- In a folding wafer-robot arm, this pulley turns the outer link. Its belt comes from a fixed 58-tooth T2.5 pulley, and at the elbow the outer link must turn back, measured against the inner one, exactly twice as far as the inner one turns about the fixed pulley.
- Datum: elbow axis; z = 0 at the shaft's lower end, up positive.
- Shaft: 7.995 mm, with an M8 x 0.5 thread at its end and a flat 3.5 mm from the axis, centred at z = 5.6.
- A ring nut, 15 mm across and 2.6 mm high, clamps pulley and bearings together from below.
- Bearing at z = 10.5: inner ring 11.5 mm across. It sits above a 17 mm hole in a boss whose face is at z = 9.
- Belt: 6 mm wide, centred at z = 4.3, kept on by two guide rings of 26 x 19.1 x 0.5 mm.
- A cover lies at z = -1.
- Torque: 0.83 N m, when a sideways push on the wafer pad makes the arm's turn motor slip.
- Must shed no dirt; 120 a year.

The exact 2:1 ratio asks for 29 teeth. I turn the pulley from 6061 and hob it. The toothed face is 6.8 mm wide, which gives the belt 0.4 mm at each side.

Height is scarce: there is 1 mm to the cover below and a boss at z = 9 above. The ring nut therefore sinks into a recess 15.5 mm wide and 2.8 mm deep. The guide rings sit on 19 mm spigots whose rims are rolled over them, so they need no screws. The upper rim ends at z = 8.6. From there a 10 mm neck goes up through the boss's hole and presses only on the bearing's inner ring.

An M3 set screw on the shaft's flat fixes the angle. It takes the place of one tooth, and a 6 mm screw ends 1 mm below the tooth roots, so the belt runs over it. At z = 5.6 its hole clears the nut's recess by 1.3 mm. If the screw alone held the torque, it would see 0.83 / 0.0035 = 237 N.

The part in build123d (millimetres):

```python
"""Elbow pulley."""

import math
from types import SimpleNamespace
from build123d import *

ABUTMENTS = {"6804": (23, 29), "6800": (12.6, 16), "698": (10, 17), "688": (10, 14)}
CHAMFER = 0.3  # on turned corners
BELT_PITCH = 2.5
BELT_LAND = 0.25
GROOVE = (1.5, 0.95, 0.75)
ELBOW_TEETH = 29
PULLEY_UP = 1
FLANGED_FACE, GUIDE_FLANGE, BEAD = 6.8, 0.5, (0.8, 0.4)  # the rolled bead holds a guide flange on
ELBOW = SimpleNamespace(kind="698", up=11.5, teeth=ELBOW_TEETH, flange=(26, 19))
NUT_RECESS = (15.5, 2.8)
JOINT_SET_Z = 5.6
JOINT_D = 8
DOWN = (Align.CENTER, Align.CENTER, Align.MAX)


def polar(radius, angle):
    return radius * math.cos(math.radians(angle)), radius * math.sin(math.radians(angle))


def top(z):
    return Plane.XY.offset(z)


def radial(radius, angle, z):
    """The plane that touches a round piece and looks outward."""
    return Plane((*polar(radius, angle), z), x_dir=(0, 0, 1), z_dir=(*polar(1, angle), 0))


def half_section(points):
    with BuildSketch(Plane.XZ) as section:
        Polygon(*points, align=None)
    return section.sketch


def contour(steps, z=0, edge=CHAMFER, inside=False):
    """The corners (diameter, z) of a stack of (diameter, height), with the proud ones chamfered. A pair of diameters is a cone."""
    spans = [d if isinstance(d, tuple) else (d, d) for d, _ in steps]
    side, air = (-1, [math.inf]) if inside else (1, [0])
    points = []
    for below, (low, high), above, (_, height) in zip([air] + spans, spans, spans[1:] + [air], steps):
        foot, head = (edge * (low == high and side * (low - other) > 8 * edge) for other in (below[-1], above[0]))
        points += [(low - 2 * side * foot, z), (low, z + foot), (high, z + height - head), (high - 2 * side * head, z + height)]
        z += height
    return list(dict.fromkeys((round(d, 6), round(z, 6)) for d, z in points))


def length_of(steps):
    return sum(height for _, height in steps)


def turned(steps, z=0, edge=CHAMFER, inside=False):
    """Adds a stack of (diameter, height), or bores it out."""
    points = [(d / 2, at) for d, at in contour(steps, z, edge, inside)]
    revolve(half_section([(0, z), *points, (0, points[-1][1])]), Axis.Z, mode=Mode.SUBTRACT if inside else Mode.ADD)


def profile(outside, bores=(), edge=CHAMFER, bore_edge=0):
    """A turned piece: its steps outside and inside, from below."""
    return SimpleNamespace(outside=outside, bores=bores, edge=edge, bore_edge=bore_edge, length=length_of(outside))


def revolved(piece):
    turned(piece.outside, edge=piece.edge)
    if piece.bores:
        turned(piece.bores, edge=piece.bore_edge, inside=True)


def upended(steps):
    return [(d[::-1] if isinstance(d, tuple) else d, height) for d, height in steps[::-1]]


def holes(face, points, d, depth):
    with Locations(*[face.location * Pos(*p) for p in points]):
        Cylinder(d / 2, depth, align=DOWN, mode=Mode.SUBTRACT)


def pitch_r(teeth):
    return teeth * BELT_PITCH / (2 * math.pi)


def tip_d(teeth):
    return 2 * (pitch_r(teeth) - BELT_LAND)


def grooved(teeth, z, height):
    """Cuts the grooves of a T2.5 pulley (DIN 7721)."""
    wide, narrow, deep = GROOVE
    with BuildSketch(top(z)) as grooves:
        with PolarLocations(tip_d(teeth) / 2, teeth):
            Polygon((0, -wide / 2), (0, wide / 2), (-deep, narrow / 2), (-deep, -narrow / 2), align=None)
    extrude(grooves.sketch, height, dir=(0, 0, 1), mode=Mode.SUBTRACT)


PULLEY_RIM = BEAD[1] + GUIDE_FLANGE + FLANGED_FACE  # where a joint pulley's teeth end, under its upper flange


def joint_pulley_profile(joint, rolled=True):
    """A spigot takes each guide flange, and its rim is rolled over it; the ring nut lies in a recess below."""
    spigot, height = joint.flange[1], joint.up - PULLEY_UP
    end = [((spigot - BEAD[0], spigot + BEAD[0]), BEAD[1]), (spigot, GUIDE_FLANGE)] if rolled else [(spigot, BEAD[1] + GUIDE_FLANGE)]
    steps = [*end, (tip_d(joint.teeth), FLANGED_FACE), *upended(end)]
    return profile([*steps, (ABUTMENTS[joint.kind][0], height - length_of(steps))], [NUT_RECESS, (JOINT_D, height - NUT_RECESS[1])], edge=0, bore_edge=0.2)


def mid_tooth(teeth):
    """The angle of a joint pulley's set screw, which takes the place of one tooth."""
    return 360 * (teeth // 2 + 0.5) / teeth


joint = ELBOW
rolled = True

teeth = joint.teeth
with BuildPart() as pulley:
    revolved(joint_pulley_profile(joint, rolled))
    grooved(teeth, PULLEY_RIM - FLANGED_FACE, FLANGED_FACE)
    holes(radial(pitch_r(teeth), mid_tooth(teeth), JOINT_SET_Z), [(0, 0)], 3, pitch_r(teeth))

result = pulley.part
```
